Supports the free end of a camera cradle's tilt axis; a motor holds the other end and fixes the cradle lengthwise. Distances run from the mounting face toward the cradle.

- Mounts on a flat arm with a 14 mm bore and four clearance holes for M2.5 screws on a 20 mm circle. An unused 5.2 mm lead hole also goes through the arm, 10.8 mm from the axis and midway between two screw holes. Nothing covers the arm's outer face.
- A 686 bearing (6 × 13 × 5), pressed on the cradle's shaft, lies from 1.5 to 6.5 mm. It must be free to slide about 0.5 mm. The shaft ends at 1 mm.
- The cradle's 30 mm flange faces the housing at 10 mm, and its side wall is at 15 mm.
- A 3 mm pin stands out of that flange at radius 12, up to 6.9 mm from the mounting face. With the cradle level, it stands in line with the arm's lead hole. The cradle must stop 92 degrees either way, against 0.12 N m.
- Outdoor dust and drips. 60 a year.

Everything that must run true here is round and on one axis, so the part is turned from 6061. Spigot and bearing seat share that axis.

The seat is 13.02 mm across, a sliding fit for the outer ring. Its floor lies 1 mm from the mounting face and the bearing starts at 1.5, which leaves the 0.5 mm of float. The housing therefore can't push the cradle against its motor.

A 6 mm web carries the seat, the M2.5 threads and two press-fit holes for 3 mm stop pins at the same 12 mm radius as the cradle's pin. Two 3 mm pins touch when they stand 14.4 degrees apart on that circle, so the holes lie 106.4 degrees to each side. The stop force is 0.12 N m / 12 mm = 10 N.

A 1 mm skirt, 42 mm across, surrounds the flange and ends 1.5 mm short of the cradle, which shelters the bearing from that side. A 9 mm hole, on the side away from the arm's lead hole, lightens the web.

From the arm's side, dust and drips can enter the arm's bore and its lead hole. An open throat, 11 mm across, would let them through to the bearing, so it ends 1 mm short of the spigot's end. This closes the spigot and still leaves the shaft 1 mm of room beyond the float. A second 9 mm hole, at +x, would overlap the lead hole by 3.4 mm, so the web is left whole there.

CAD program (FreeCAD, mm):

```python
"""Idler housing. z = 0 is the mounting face, and the cradle lies toward -z; the arm's lead hole is at +x."""

import math
import FreeCAD as App
import Part
from FreeCAD import Vector

LEAD_IN = 0.3
BEARING_PLAY = 0.02
DOWEL_PRESS = 0.015
TILT_Y, IDLER_Y = -74, 77
SMALL_MOTOR = (42, 21)
TILT_STOP = 92
STATOR_PCD = 20
STATOR_PILOT = 14
PILOT_H = 1.5
PILOT_PLAY = 0.03
TILT_PIN = (3, 8)
TILT_PIN_R = 12
CHEEK_T = 3
CRADLE_W = 109
CRADLE_Y = TILT_Y + SMALL_MOTOR[1] + CHEEK_T + CRADLE_W / 2
IDLER_L = IDLER_Y - (CRADLE_Y + CRADLE_W / 2 + CHEEK_T)
IDLER_BEARING = (6, 13, 5)
IDLER_WEB = 6
IDLER_WALL = 1
IDLER_HOLE = (-14.5, 9)  # x and size of the hole that lightens the web; at +x it would meet the arm's lead hole
CUP_L, CUP_THROAT, IDLER_SEAT_Z = IDLER_L - 1.5, 11, -IDLER_WEB
CUP_END = 1  # it closes the spigot against dust and drips


def both_sides(points):
    return [(x, side * y) for x, y in points for side in (1, -1)]


def bolt_circle(pcd, count=4, start=45):
    return [(pcd / 2 * math.cos(a), pcd / 2 * math.sin(a)) for a in (math.radians(start + 360 * k / count) for k in range(count))]


def turned_by(angle, x, y):
    a = math.radians(angle)
    return x * math.cos(a) - y * math.sin(a), x * math.sin(a) + y * math.cos(a)


def half_section(points):
    """A turned piece's half section from (radius, z) corners."""
    corners = [Vector(r, 0, z) for r, z in points]
    return Part.Face(Part.makePolygon(corners + corners[:1]))


def cylinders(points, d, z, height):
    return [Part.makeCylinder(d / 2, height, Vector(x, y, z)) for x, y in points]


TILT_STOPS = both_sides([turned_by(TILT_STOP + 2 * math.degrees(math.asin(TILT_PIN[0] / 2 / TILT_PIN_R)), TILT_PIN_R, 0)])


def cup_outline():
    """Outside, from the pilot to the skirt's edge."""
    pilot, r = (STATOR_PILOT - PILOT_PLAY) / 2, SMALL_MOTOR[0] / 2
    return [(pilot - 0.3, PILOT_H), (pilot, PILOT_H - 0.3), (pilot, 0), (r - 1, 0), (r, -1), (r, -CUP_L)]


def cup_seat():
    r, floor = (IDLER_BEARING[1] + BEARING_PLAY) / 2, IDLER_SEAT_Z + IDLER_BEARING[2]
    return [(r + LEAD_IN, IDLER_SEAT_Z), (r, IDLER_SEAT_Z + LEAD_IN), (r, floor), (CUP_THROAT / 2, floor)]


skirt = SMALL_MOTOR[0] / 2 - IDLER_WALL
section = half_section([*cup_outline(), (skirt, -CUP_L), (skirt, IDLER_SEAT_Z), *cup_seat(), (CUP_THROAT / 2, PILOT_H - CUP_END), (0, PILOT_H - CUP_END), (0, PILOT_H)])
cup = section.revolve(Vector(0, 0, 0), Vector(0, 0, 1), 360)
holes = cylinders(bolt_circle(STATOR_PCD), 2.5, -IDLER_WEB, IDLER_WEB)
holes += cylinders([(IDLER_HOLE[0], 0)], IDLER_HOLE[1], -IDLER_WEB, IDLER_WEB)
holes += cylinders(TILT_STOPS, TILT_PIN[0] - DOWEL_PRESS, -IDLER_WEB, IDLER_WEB)
cup = cup.cut(holes)

result = cup
Part.show(result)
```
